Each flank of our quadcopter's body is open between two plates 30 mm apart and needs closing against drips and dust. There are two flanks, so 60 pieces a year.

Take the body's centre as datum, x to the right. On the right flank the plate edge runs at x = 138 for y = ±46, then in to (103, ±113). Hexagon posts, 5.5 mm across flats, stand at (109, ±82). The opening ends at arm blocks whose cheeks pass through (82, ±122) and (93, ±129). A button's nut reaches x = 128 at y = 0 and must stay clear.

A range sensor with an M12 body and a 16 mm face looks out sideways at mid-height. It sits at y = 25 on the right flank and y = -25 on the left. The wall carries only this 5 g sensor.

The left flank is the right one turned half round about the body's centre, and the sensor positions follow the same turn. One piece therefore serves both sides.

It is a 2 mm strip of printed PA12, 30 mm high, folded in plan into five flats. The long flat stands at x = 135, 3 mm inside the plate edge, and its inner face clears the button's nut by 5 mm. The ends run in to (93, ±128.4), close against the arm blocks.

With hardly any load, screws would be wasted. Rings 10 mm across and 6 mm high slide over each post at top and bottom, with a 6.65 mm bore over the hexagon's 6.35 mm corners. The plates then trap the wall. A 12.3 mm hole takes the sensor, which its own nut holds.

CAD program (CadQuery, mm):

```python
"""Side wall."""

import math
import cadquery as cq

PRINT_PLAY = 0.3
WALL = 2  # printed walls
DECK_GAP = 30
SIDE_WALL = [(135, 0), (135, 45), (100, 112), (93, 128.4)]
SIDE_POST = (109, 82)
POST_RING_D = 10
POST_AF = 5.5
SENSOR_THREAD = 12
SENSOR_Y = 25
Z = cq.Vector(0, 0, 1)


def cos(angle):
    return math.cos(math.radians(angle))


def strip(points, width):
    """The outline of a wall that lies to the right of a line of points."""
    line = [cq.Vector(*p) for p in points]
    normals = [(b - a).normalized().cross(Z) for a, b in zip(line, line[1:])]
    mitres = [normals[0], *((m + n) * (1 / (1 + m.dot(n))) for m, n in zip(normals, normals[1:])), normals[-1]]
    return [*points, *[(p + m * width).toTuple()[:2] for p, m in zip(line, mitres)][::-1]]


def post_rings(wall, places):
    for z in (0, DECK_GAP - 6):
        wall = wall.union(
            cq.Workplane("XY", origin=(0, 0, z)).pushPoints(places).circle(POST_RING_D / 2).extrude(6)
        )
    return wall.cut(
        cq.Workplane("XY").pushPoints(places).circle((POST_AF / cos(30) + PRINT_PLAY) / 2).extrude(DECK_GAP)
    )


line = SIDE_WALL[:0:-1] + [(x, -y) for x, y in SIDE_WALL[1:]]
wall = cq.Workplane("XY").polyline(strip(line, WALL)).close().extrude(DECK_GAP)
wall = post_rings(wall, [(SIDE_POST[0], y) for y in (-SIDE_POST[1], SIDE_POST[1])])
wall = wall.cut(
    cq.Workplane("YZ", origin=(SIDE_WALL[0][0] - WALL, SENSOR_Y, DECK_GAP / 2))
    .circle((SENSOR_THREAD + PRINT_PLAY) / 2)
    .extrude(WALL)
)

result = wall
```
